Four of these clamps hold the round bowl of a vibratory feeder on the ends of a cross-shaped arm that shakes it at 120 Hz. Taking the bowl's axis and the arm's top face, on which the bowl stands, as data, the arm ends in a flat face at 186 mm, 30 mm high and 28 mm wide at the top, but cut back at a slant on one side to 21 mm at the bottom, with an M10 thread 11 mm below the top; the bowl's 3 mm wall has its outside at 193.5 mm and starts level with the arm's top, backed from inside by a solid ring over its lowest 12 mm. The screw pulls with 50 kN, each clamp must keep the wall from slipping under an estimated 1.4 kN, the machine is wiped daily, and 240 are needed a year.

The clamp is a short lever: its heel bears on the arm, its toe on the bowl, and the screw pulls between them. With the heel 12.5 mm below the screw and the toe 15.5 mm above, the toe gets 50 x 12.5 / 28 = 22 kN. At a friction of 0.2 it holds 4.5 kN, where 1.4 is asked.

The toe is hollowed to a radius of 193.5 mm, so it touches the wall over its full 28 mm. It reaches 9 mm up, within the ring's 12, so the thin wall isn't dented. Its ledge stays 0.5 mm below the wall, and the face above the heel is cut back 1 mm; only heel and toe touch.

Across the 11 mm screw hole, 17 x 15 mm of steel carries 346 N m, about 540 N/mm². Mild steel would yield, so I mill the clamp from 42CrMo4 bar and harden it to 36 HRC. Nickel plating protects it.

The part in CadQuery (millimetres):

```python
"""Toe clamp. Its heel bears on the arm's end and its hollow toe on the band, the bowl's wall.

x = 0 is the arm's end face, 186 mm from the bowl's axis, and x points outward; z = 0 is the arm's top.
"""

import cadquery as cq

CLEAR = {3: 3.4, 4: 4.5, 5: 5.5, 6: 6.6, 8: 9, 10: 11}  # clearance holes by thread
ARM_R = 186
ARM_W = 28
TOE_T = 16
TOE_DOWN = 26
TOE_UP = 9
TOE_SCREW_Z = -11
TOE_PLAY, HEEL_H, HEEL_T = 0.5, 5, 1
TOE_THREAD = 10  # 50 kN in the screw press the toe with 22 kN; it grips with 4.5 kN, and the full stroke asks 1.4
BOWL_R = 190.5
BAND_T = 3
BAND_R = BOWL_R + BAND_T

body = cq.Workplane("XY", origin=(0, 0, -TOE_DOWN)).box(
    TOE_T, ARM_W, TOE_DOWN + TOE_UP, centered=(False, True, False)
)
band = (
    cq.Workplane("XY", origin=(-ARM_R, 0, -TOE_PLAY))
    .circle(BAND_R)
    .extrude(TOE_UP + TOE_PLAY)
)
relief = cq.Workplane("XY", origin=(0, 0, HEEL_H - TOE_DOWN)).box(
    HEEL_T, ARM_W, TOE_DOWN - HEEL_H, centered=(False, True, False)
)
screw = (
    cq.Workplane("YZ", origin=(0, 0, TOE_SCREW_Z))
    .circle(CLEAR[TOE_THREAD] / 2)
    .extrude(TOE_T)
)

result = body.cut(band).cut(relief).cut(screw)
```
